The stiff core of a moulded UK plug, 10 A for hours. Datum: the plug's face, midway between live and neutral; y toward earth, z inward.

- Pins, held by this part: live (11.1, 0) and neutral (-11.1, 0), 6.35 x 4, necked by 1 mm from z = -9 to 3; earth (0, 22.2), 4 x 8, necked by 0.4 mm from z = 0.5 to 4.5. The outer necks must end up insulated and flush.
- Fuse, 6.3 x 25.4, along x, centred on (-2, 10.1, 6.35), in two clips whose flat tags lie at z = 9.5.
- Inner cover, 30.4 x 14, welded on the fuse well's rim at z = 11 once the clips are in. It keeps the soft plastic's melt out of the well.
- Fuse cover in the face: 30.6 x 9.6 x 1.6, centred 0.7 beyond the fuse; barbs 4 wide catch at z = 7. A screwdriver must get under its end.
- Thermistors, 2.2 mm, close to live and neutral.
- Soft plastic is moulded over the back and edge, and must not peel off.
- Room: x within ±21, y from -9.5 to 31.
- 30,000 a year.

Hot pins, mains voltage and a snap-in fuse call for a stiff plastic that insulates when warm: PBT with 30% glass, in a flame-retardant V-0 grade, injection moulded round the three pins.

The plate is 39 x 38 x 3.5 mm. It runs out over the live and neutral pins' necks as sleeves about 1 mm thick, flush with the brass, and low bosses at the back grip the full section above the necks. The earth pin's neck lies wholly within plate and boss, which fill it; outside the face that pin stays bare.

A well of 27.2 x 10 mm for the fuse goes right through, with walls of 1.6 and 2 mm up to z = 11. Notches in the walls seat the clips' tags. At the face the well widens to a seat 31 mm long and 1.6 mm deep, with a pocket at one end for the screwdriver. From z = 7 it has notches for the barbs.

The thermistors stand in 2.3 mm holes with less than 1 mm of plastic to the pin.

For the soft plastic, the edge is stepped back by 1.5 mm at the face, so that it closes underneath. Three stepped holes, 4 and 6 mm, let it form rivets.

The part in CadQuery (millimetres):

```python
"""Pin carrier."""

import cadquery as cq

DRAFT = 0.6
PIN_PITCH = 22.2
PIN_TIP = 1.4
PIN_TOP = 9.5
CRIMP_TOP = 14
PINS = {"line": dict(at=(PIN_PITCH / 2, 0), size=(6.35, 4), out=17.7, top=PIN_TOP, neck=(-9, 3), depth=1),
        "neutral": dict(at=(-PIN_PITCH / 2, 0), size=(6.35, 4), out=17.7, top=CRIMP_TOP, neck=(-9, 3), depth=1),
        "earth": dict(at=(0, PIN_PITCH), size=(4, 8), out=22.7, top=CRIMP_TOP, neck=(0.5, 4.5), depth=0.4)}
CARRIER, CARRIER_Y, CARRIER_T, CARRIER_LIP, BOSS_TOP = (39, 38, 6), 11, 3.5, 1.5, 5.3
KEY_D = (4, 6)
KEYS = [(-12.5, 23.5), (12.5, 23.5), (0, -2)]
THERMISTOR = (2.2, 2, 7)
THERMISTORS = [(-9, -4.1), (9, -4.1)]
FUSE_X = -2
FUSE_Y = 10.1
FUSE_WELL = (27.2, 10)
FUSE_BOX = (30.4, 14)
FUSE_RIM = 11
CLIP_X = 9.5
CLIPS = {"live": (FUSE_X + CLIP_X, [(-6, 3, 13.5, 9)]), "load": (FUSE_X - CLIP_X, [(-6, 3, 4.5, 11), (0, 6.6, 10, 11)])}  # x, the corners of its tags
REBATE = 1.6
CATCH_Z = 7
CATCH_W = 4
COVER_L = 30.6
COVER_X = 0.7
PRY = (4.5, 4, 2.6)


def rise(outline, z0, z1, at=((0, 0),), draft=DRAFT):
    """Drafted bosses, ribs or cored holes that narrow from z0 toward z1. outline: a diameter, or (x size, y size[, radius])."""
    if isinstance(outline, tuple):
        sketch = cq.Sketch().rect(*outline[:2])
        if len(outline) > 2:
            sketch = sketch.vertices().fillet(outline[2]).reset()
    else:
        sketch = cq.Sketch().circle(outline / 2)
    body = cq.Workplane("XY").pushPoints(list(at)).placeSketch(sketch).extrude(abs(z1 - z0), taper=draft)
    if z1 < z0:
        body = body.mirror("XY")
    return body.translate((0, 0, z0))


FUSE_AT, LINE_PINS = [(FUSE_X, FUSE_Y)], [PINS[kind]["at"] for kind in ("line", "neutral")]


def pin(kind):
    p = PINS[kind]
    return (
        rise(p["size"], p["top"], PIN_TIP - p["out"], draft=0)
        .union(rise(p["size"], PIN_TIP - p["out"], -p["out"], draft=30))
        .cut(rise((20, 20), *p["neck"], draft=0))
        .union(rise(tuple(v - 2 * p["depth"] for v in p["size"]), *p["neck"], draft=0))
        .translate((*p["at"], 0))
    )


def tags(kind):
    """The notches in the fuse well's walls, open at the rim, on whose floors a clip's flat tags lie."""
    x, corners = CLIPS[kind]
    body = cq.Workplane(cq.Plane((x, FUSE_Y, PIN_TOP), (0, -1, 0), (0, 0, 1)))
    for x0, y0, x1, y1 in corners:
        body = body.moveTo((x0 + x1) / 2, (y0 + y1) / 2).rect(x1 - x0, y1 - y0).extrude(FUSE_RIM - PIN_TOP)
    return body


def carrier_plate():
    """The plug's body closes under its stepped edge"""
    step = tuple(v - 2 * CARRIER_LIP for v in CARRIER[:2]) + CARRIER[2:]
    return rise(CARRIER, CARRIER_T, CARRIER_LIP, [(0, CARRIER_Y)]).union(rise(step, CARRIER_LIP, 0, [(0, CARRIER_Y)]))


def keys():
    """The soft plastic runs through the carrier into these three heads"""
    return rise(KEY_D[0], 0, CARRIER_T, KEYS).union(rise(KEY_D[1], 0, CARRIER_LIP, KEYS))


def carrier_form():
    """The pin carrier before the pins take their room"""
    line, earth = PINS["line"], PINS["earth"]
    carrier = (
        carrier_plate()
        .cut(keys())
        .union(rise(FUSE_BOX, CARRIER_T, FUSE_RIM, FUSE_AT))
        .union(rise(tuple(v + 0.05 for v in line["size"]), 0, line["neck"][0], LINE_PINS))
        .union(rise((line["size"][0] + 2.4, 10), CARRIER_T, BOSS_TOP, [(x, y - 1.1) for x, y in LINE_PINS]))
        .union(rise(tuple(v + 3 for v in earth["size"]), CARRIER_T, BOSS_TOP, [earth["at"]]))
        .cut(rise(THERMISTOR[0] + 0.1, BOSS_TOP, THERMISTOR[1], THERMISTORS, draft=0))
        .cut(rise(FUSE_WELL, 0, PIN_TOP, FUSE_AT))
        .cut(rise(FUSE_WELL, FUSE_RIM, PIN_TOP, FUSE_AT))
    )
    for kind in CLIPS:
        carrier = carrier.cut(tags(kind))
    # the fuse cover's seat and catches, and a pocket that lets a screwdriver under its end
    return (
        carrier
        .cut(rise((COVER_L + 0.4, FUSE_WELL[1]), 0, REBATE, [(FUSE_X + COVER_X, FUSE_Y)]))
        .cut(rise((CATCH_W + 0.6, FUSE_WELL[1] + 1.2), FUSE_RIM, CATCH_Z, FUSE_AT, draft=0))
        .cut(rise(PRY[:2], 0, PRY[2], [(FUSE_X + COVER_X + COVER_L / 2 + 0.75, FUSE_Y)]))
    )


result = carrier_form()
for kind in PINS:
    result = result.cut(pin(kind))
```
